- Axle of a mower's front caster wheel, held in a plastic fork.
- Fork cheeks: inner faces 41 mm apart, outer faces 49 mm apart, each with a 6.1 mm hole.
- Wheel: plastic hub, 39.8 mm long, narrowest bore 6.24 mm, at its middle. It turns on the pin.
- Load: 300 N from a kerb. Because of the bore's shape, take it at the middle of the pin.
- The pin goes in from one side, must not work its way out, and must come out again for repair.
- Wet grass, soil and fertiliser, without grease.
- Quantity: 60,000 a year.

With the load at mid-span and supports 45 mm apart, the bending moment is 300 × 45 / 4 = 3.4 N m. A 5.95 mm pin has a section modulus of 20.7 mm³, so it sees 163 MPa. 304 stainless yields above 200 MPa even when soft, and it doesn't rust against the wheel's bore.

One end has a 10 mm head, 2 mm thick, formed in a single blow. The other has a groove 5 mm in diameter and 0.75 mm wide for a standard snap-on clip, which comes off with a screwdriver. The groove lies outside the cheek, where there is no bending.

Head and groove are 49.4 mm apart. That is 0.4 mm more than the fork, so the cheeks are never pinched onto the wheel. A chamfer at the tip finds the second hole.

The part in FreeCAD (millimetres):

```python
"""Caster pin."""

import FreeCAD as App
import Part
from FreeCAD import Vector

PIN_CLIP = 5
CLIP_T = {7: 0.9, 5: 0.7}
CLIP_PLAY = 0.05
FORK_GAP = 20.5
FORK_WALL = 4
PIN_D = 6


def rod(d, z0, z1):
    return Part.makeCylinder(d / 2, z1 - z0, Vector(0, 0, z0))


def section(profile):
    """The face of a turned shape, from (radius, z)."""
    points = [Vector(r, 0, z) for r, z in profile]
    return Part.Face(Part.makePolygon(points + points[:1]))


PIN_R = PIN_D / 2 - 0.025
PIN_HEAD = FORK_GAP + FORK_WALL + 0.2
PIN_PROFILE = [(0, -PIN_HEAD - 2), (4.6, -PIN_HEAD - 2), (5, -PIN_HEAD - 1.6), (5, -PIN_HEAD), (PIN_R, -PIN_HEAD), (PIN_R, PIN_HEAD + 2.4), (PIN_R - 0.4, PIN_HEAD + 3), (0, PIN_HEAD + 3)]

pin = section(PIN_PROFILE).revolve(Vector(0, 0, 0), Vector(0, 0, 1), 360)
pin = pin.cut(rod(PIN_D + 1, PIN_HEAD, PIN_HEAD + CLIP_T[PIN_CLIP] + CLIP_PLAY).cut(rod(PIN_CLIP, 0, 2 * PIN_HEAD)))

result = pin
Part.show(result)
```
